One disc of 25 g, true to 0.25 g, raises a hardness tester's dead load from 25 to 50 gf. In use it lies on a flat seat 20 across, round a vertical shaft of 3.95, and carries up to 950 g of larger discs on its top; when it isn't wanted, a rising cup lifts it off in a 45° cone that narrows from 33 to 30 across, and there it must hang clear of the shaft. Above the cone the cup is 38 wide, and the next disc parks with its underside 5.8 higher; the air is that of a laboratory, nothing is oiled, and the yearly need is 120.

A parked disc that touches the shaft would add friction to the test, so the disc has to centre itself whenever the cup picks it up.

Its lower rim has a 1.5 x 45° chamfer that matches the cone. With an outside diameter of 34 it sinks 1 into the 33 mouth and centres there. The 4.8 bore then stands 0.42 clear of the shaft all round. The outside leaves 2 a side in the cup.

The thickness follows from the mass. The ring's face is 890 mm², and 3.69 of it less the chamfer gives 3165 mm³, which is 25 g at 7.9 g/cm³. This fits under the next disc. A hundredth in thickness is worth 0.07 g, so the disc can be turned close and trimmed on a balance.

303 stainless is used because rust or a worn coating would change the weight. Both faces are plain, since the 9.3 N from above only presses on them.

CAD program (OpenSCAD, mm):

```openscad
// Weight 25 g.

$fn = 96;

DISCS = [[25, 34], [50, 42], [100, 50], [100, 58], [200, 66], [500, 74]];  // grams, diameter
DISC_BORE = 4.8;
STAINLESS = 7.9e-3;
DISC_CONE = 1.5;
DISC_T = [for (disc = DISCS) let (grams = disc[0], d = disc[1])
    (grams / STAINLESS + PI / 2 * pow(DISC_CONE, 2) * (d - 2 * DISC_CONE / 3))
        / (PI / 4 * (d * d - pow(DISC_BORE, 2)))];
k = 0;

// A closed [diameter, z] profile revolved about z.
module turn(points) {
    rotate_extrude()
        polygon([for (p = points) [p[0] / 2, p[1]]]);
}

module disc(d, t) {
    turn([
        [DISC_BORE, 0],
        [d - 2 * DISC_CONE, 0],
        [d, DISC_CONE],
        [d, t],
        [DISC_BORE, t]
    ]);
}

disc(DISCS[k][1], DISC_T[k]);
```
